This shell closes the tip and underside of a cargo drone's nose, up to a hatch line that rises from height 385 mm at the tip (x 0) to 417 at x 385, and back to panels whose front edge runs from there down to x 415 at height 55. Outside, half width and lowest height are about 98 and 278 at x 30, 142 and 178 at x 120, 186 and 98 at x 260, and 226 and 50 at x 430; inside, a floor meets it at heights 226 to 235. It must clear a softly mounted camera turret 172 mm across at x 268, let cooling air in behind a grille that is glued flat on it and has three slots, at x 72, 85 and 98, each 96 mm wide and 6 mm fore and aft, and stand rain, sun and 0.8 kPa of air pressure; 60 are needed a year.

The cap is a deep, double-curved shell with light loads, so I form it from ASA sheet, which stands sunlight. One-sided tooling suits 60 a year. The body only grows from the tip aft, so the shell comes off its tool forwards in one piece.

The wall is 1.5 mm. The floor stiffens it at mid-height.

The router cuts a 186 mm opening for the turret. That leaves about 7 mm at the sides, so the turret can move on its mounts without touching. Cooling air comes in by three slots of 96 x 6 mm at x 72, 85 and 98, routed upright, so that they lie in line with the grille's as seen from below; they open about 1700 mm². Three 20 mm holes at x 85, 35 mm apart, would have an area of 940 mm² and stay within the width of the grille's slots. But the skin slopes at about 46° there, so seen from below each hole would be only 14 mm long fore and aft and meet the middle slot alone: the other two would be blind, and only about 350 mm² would be open. The top edge stops 0.5 mm below the hatch line, as its half of the gap. The rear edge is cut square to that line and butts on the panels behind with a glue gap.

CAD program (build123d, mm):

```python
"""Nose cap, drawn in the hatch line's frame: the origin is at x 0 and height 385, x runs aft along the line, which rises at 4.8 degrees, and z points up, square to it."""

import math
from bisect import bisect
from functools import cache
from build123d import *

BOND = 0.15  # glue line
SEAM = 1  # gap round a hatch
POD = [
    (0, 0, 348, 348, 0, 0, 0, 0),
    (30, 98, 278, 410, 30, 76, 12, 34),
    (120, 142, 178, 492, 48, 104, 22, 70),
    (260, 186, 98, 584, 62, 130, 30, 110),
    (430, 226, 50, 674, 70, 158, 34, 135),
    (640, 256, 26, 742, 72, 185, 36, 150),
    (850, 270, 20, 784, 72, 202, 36, 156),
    (1060, 274, 20, 801, 72, 212, 36, 160),
    (1300, 275, 20, 804, 72, 215, 36, 160),
    (2050, 275, 20, 804, 72, 215, 36, 160),
    (2400, 275, 20, 795, 72, 215, 34, 151),
    (2640, 270, 26, 786, 70, 208, 32, 144),
    (2880, 246, 76, 762, 64, 186, 30, 120),
    (3150, 194, 184, 708, 54, 142, 26, 88),
    (3450, 124, 356, 644, 46, 88, 24, 64),
    (3660, 82, 448, 610, 40, 52, 22, 54),
]
POD_WALL = 1.5
KEEL, ROOF = -0.5, 10.5  # where these lie on the way round a section
CAP_END = 386  # square to the hatch line
HATCH_RISE = 4.8
HATCH = Plane((0, 0, 385)).rotated((0, -HATCH_RISE, 0))  # the nose hatch lies on this plane
TURRET_X = 268
TURRET_R = 86
X = Vector(1, 0, 0)


def on(at, z_dir, x_dir=None):
    """A place with its z axis along z_dir."""
    return Plane(origin=at, x_dir=x_dir, z_dir=z_dir).location


def block(x0, x1, y0, y1, z0, z1, mode=Mode.ADD):
    with Locations(((x0 + x1) / 2, (y0 + y1) / 2, (z0 + z1) / 2)):
        Box(abs(x1 - x0), abs(y1 - y0), abs(z1 - z0), mode=mode)


def trim(waste, plane=Plane.XY):
    """Routs a sketch out of a formed skin, along the plane's normal."""
    extrude([plane * f for f in waste.faces()], amount=1000, both=True, mode=Mode.SUBTRACT)


def solve(f, lo, hi):
    """Where f changes sign between lo and hi."""
    rising = f(hi) > f(lo)
    for _ in range(32):
        mid = (lo + hi) / 2
        lo, hi = (lo, mid) if (f(mid) > 0) == rising else (mid, hi)
    return (lo + hi) / 2


def pod_sizes(x):
    """A row of POD at any x, on curves that never overshoot; they run with the root of x, which rounds the nose."""
    roots = [math.sqrt(row[0]) for row in POD]
    k = min(bisect(roots, math.sqrt(x)), len(POD) - 1) - 1
    h = roots[k + 1] - roots[k]
    t, sizes = (math.sqrt(x) - roots[k]) / h, []
    for i in range(1, 8):
        p, q, r = [(POD[j + 1][i] - POD[j][i]) / (roots[j + 1] - roots[j]) for j in (max(k - 1, 0), k, min(k + 1, len(POD) - 2))]
        m0, m1 = [2 * a * b / (a + b) if a * b > 0 else 0 for a, b in ((p, q), (q, r))]
        sizes.append((1 + 2 * t) * (1 - t) ** 2 * POD[k][i] + t * (1 - t) ** 2 * h * m0 + t * t * (3 - 2 * t) * POD[k + 1][i] + t * t * (t - 1) * h * m1)
    return sizes


@cache
def pod_net(x):
    """Control points of the section: shallow vee, chine, side, bevel, shoulder and crown."""
    w, keel, roof, r, shoulder, drop, bevel = pod_sizes(x)
    side = roof - keel - bevel - 1.6 * r
    lean = 0.045 * side
    half = [(0.2 * (w - r), keel), (w - 1.3 * r, keel + 0.13 * r), (w - 0.2 * r, keel + 0.27 * r), (w, keel + 1.3 * r), (w, keel + 1.1 * r + 0.4 * side),
            (w - 0.4 * lean, roof - bevel - 0.1 * side), (w - lean, roof - 0.82 * bevel), (0.7 * shoulder + 0.3 * (w - lean), roof - 0.84 * drop - 0.16 * bevel),
            (shoulder, roof - drop), (0.8 * shoulder, roof - 0.55 * drop), (0.35 * shoulder, roof)]
    return half + [(-y, z) for y, z in reversed(half)]


def pod_point(x, s):
    net, k, t = pod_net(x), math.floor(s), s % 1
    weights = ((1 - t) ** 3, 3 * t**3 - 6 * t * t + 4, -3 * t**3 + 3 * t * t + 3 * t + 1, t**3)
    return Vector(x, *(sum(w * net[(k - 1 + j) % len(net)][i] for j, w in enumerate(weights)) / 6 for i in (0, 1)))


def pod_normal(x, s):
    return (pod_point(x, s + 0.01) - pod_point(x, s - 0.01)).cross(pod_point(x + 0.1, s) - pod_point(x - 0.1, s)).normalized()


def pod_crown(x, y, middle=ROOF):
    """A place on the roof, or with KEEL on the belly."""
    return pod_place(x, solve(lambda s: pod_point(x, s).Y - y, middle - 3, middle + 3))


def pod_place(x, s):
    n = pod_normal(x, s)
    return on(pod_point(x, s), n, X - n * n.X)


def quartered(points):
    """A smooth ring through 44 points, in four edges."""
    curve = Edge.make_spline(points, periodic=True, parameters=list(range(45))).geom_adaptor()
    quarters = [([points[(k + j) % 44] for j in range(12)], [Vector(curve.DN(t, 1)) for t in (k, k + 11)]) for k in range(0, 44, 11)]
    return Wire([Edge.make_spline(*quarter, parameters=list(range(12)), scale=False) for quarter in quarters])


POD_STATIONS = [850 * (k / 30) ** 2 for k in range(1, 31)] + [850 + 62 * k for k in range(1, 46)] + [POD[-1][0] - 1]


@cache
def pod_body(depth, x0, x1, joint=KEEL):
    """The pod from before x0 to past x1, less depth all round. Its loft closes at joint, away from the panel that is cut from it."""
    stations = POD_STATIONS[max(bisect(POD_STATIONS, x0) - 2 - (depth > 0), 0):bisect(POD_STATIONS, x1) + 2 + (depth > 0)]
    rings = []
    for x in stations:
        points = [pod_point(x, s) - pod_normal(x, s) * depth for s in (joint + k / 2 for k in range(44))]
        if x in (stations[0], stations[-1]):
            flat = sum(p.X for p in points) / len(points)
            points = [Vector(flat, p.Y, p.Z) for p in points]
        rings.append(quartered(points))
    return Solid.make_loft(rings)


def pod_skin(x0, x1, keep, joint=KEEL, frame=Plane.XY, outer=0, inner=POD_WALL):
    """Adds what lies of the skin inside the box keep, in frame's coordinates."""
    add(frame.to_local_coords(pod_body(outer, x0, x1, joint)))
    block(*keep, mode=Mode.INTERSECT)
    add(frame.to_local_coords(pod_body(inner, x0, x1, joint)), mode=Mode.SUBTRACT)


FAR = 1000
IN_HATCH = HATCH.location.inverse()
INLET_X, INLET_SLOT = (72, 85, 98), (96, 6)  # cooling air: the same slots as the grille's, across and fore and aft


def turret_opening():
    with BuildSketch() as waste:
        with Locations((HATCH.to_local_coords(pod_crown(TURRET_X, 0, KEEL).position).X, 0)):
            Circle(TURRET_R + 7)
    return waste.sketch


def inlet_slots():
    """Seen from below, in the aircraft's x and y."""
    with BuildSketch() as waste:
        with Locations(*((x, 0) for x in INLET_X)):
            SlotOverall(*INLET_SLOT, rotation=90)
    return waste.sketch


with BuildPart() as cap:
    pod_skin(0, CAP_END + 40, (-FAR, CAP_END - BOND / 2, -FAR, FAR, -FAR, -SEAM / 2), ROOF, HATCH)
    trim(turret_opening())
    trim(inlet_slots(), Plane(IN_HATCH))  # upright in the aircraft, not square to the hatch line

result = cap.part
```
